- Datum: the axis of a level landing-gear tube, 50 mm outside and 1.2 mm thick, under a drone's hub.
- The part is the lower half of the clamp round that tube. It is fitted last, from below, while the frame is held up.
- The fixed upper half ends 0.75 mm above the axis. It has M5 threads 30 mm to each side, 14 mm deep.
- The cap screws are M5 × 30 with 8.5 mm heads.
- In flight the landing frame and batteries hang on it: about 570 N a clamp at full thrust without cargo.
- Used outdoors, in wet and dirt.
- 240 a year.

In flight this cap carries the frame, at about 285 N a screw. That is little, so the shape follows the clamping and the screw length.

It is milled from 6061, 16 mm wide, with a 50.2 mm bore. It stops 0.75 mm below the axis and leaves 1.5 mm between the halves for the pinch.

The screw seats lie 18 mm below the axis. An M5 × 30 then runs about 11 mm into the upper half's thread and ends short of its bottom. Seats at the full depth of the cap would leave almost no thread engaged.

Between the seats the cap rises to a crown 29 mm from the axis, 3.9 mm thick under the tube. Its sloping sides leave room for the screw heads and the key. The holes are 5.5 mm, so the cap finds its place on the tube.

CAD program (build123d, mm):

```python
"""Leg cap, drawn upside down: the tube's axis is x, and +z points down from it to the crown."""

from build123d import *

CLEAR = {3: 3.4, 4: 4.5, 5: 5.5, 6: 6.6, 8: 9, 12: 12.5, 16: 16.2}  # ISO 273 clearance holes; panel holes from 12
RELIEF_R = 3.2
CLAMP_GAP = 0.75
HOOP_D = 50
LEG_CLAMP_W = 16
LEG_CLAMP_H = 29
LEG_CLAMP_HALF = 35.5
LEG_SCREW_Y = 30
LEG_BOLT_Y = 41
LEG_CAP_SEAT = 18
LEG_CAP_CROWN = 12


def level(z):
    return Plane.XY.offset(z)


def across(x):
    """The plane square to x, drawn in y and z."""
    return Plane.YZ.offset(x)


def figure(points, plane=Plane.XY):
    """A closed outline through (u, v) or (u, v, corner radius)."""
    with BuildSketch(plane) as sketch:
        with BuildLine():
            Polyline(*[p[:2] for p in points], close=True)
        make_face()
        for u, v, *radius in points:
            if radius:
                fillet(sketch.vertices().sort_by_distance((u, v, 0))[0], radius[0])
    return sketch.sketch


def discs(d, points=((0, 0),), plane=Plane.XY):
    with BuildSketch(plane) as sketch:
        with Locations(*points):
            Circle(d / 2)
    return sketch.sketch


def bore(d, points, plane, depth):
    """Holes from a face into the piece that is being built."""
    extrude(discs(d, points, plane), amount=-depth, mode=Mode.SUBTRACT)


LEG_EAR_HOLES, LEG_CLAMP_HOLES = ([(0, -y), (0, y)] for y in (LEG_BOLT_Y, LEG_SCREW_Y))


def leg_clamp_half(half):
    """Half of a split clamp round a hoop, from half of its profile."""
    with BuildPart() as clamp:
        extrude(figure(half + [(-y, z, *r) for y, z, *r in reversed(half)], across(0)), amount=LEG_CLAMP_W / 2, both=True)
        extrude(discs(HOOP_D + 0.2, plane=across(0)), amount=LEG_CLAMP_W, both=True, mode=Mode.SUBTRACT)
    return clamp.part


with BuildPart() as cap:
    add(leg_clamp_half([(LEG_CLAMP_HALF, CLAMP_GAP), (LEG_CLAMP_HALF, LEG_CAP_SEAT), (2 * LEG_CAP_CROWN, LEG_CAP_SEAT, RELIEF_R), (LEG_CAP_CROWN, LEG_CLAMP_H)]))
    bore(CLEAR[5], LEG_CLAMP_HOLES, level(LEG_CAP_SEAT), LEG_CAP_SEAT)

result = cap.part
```
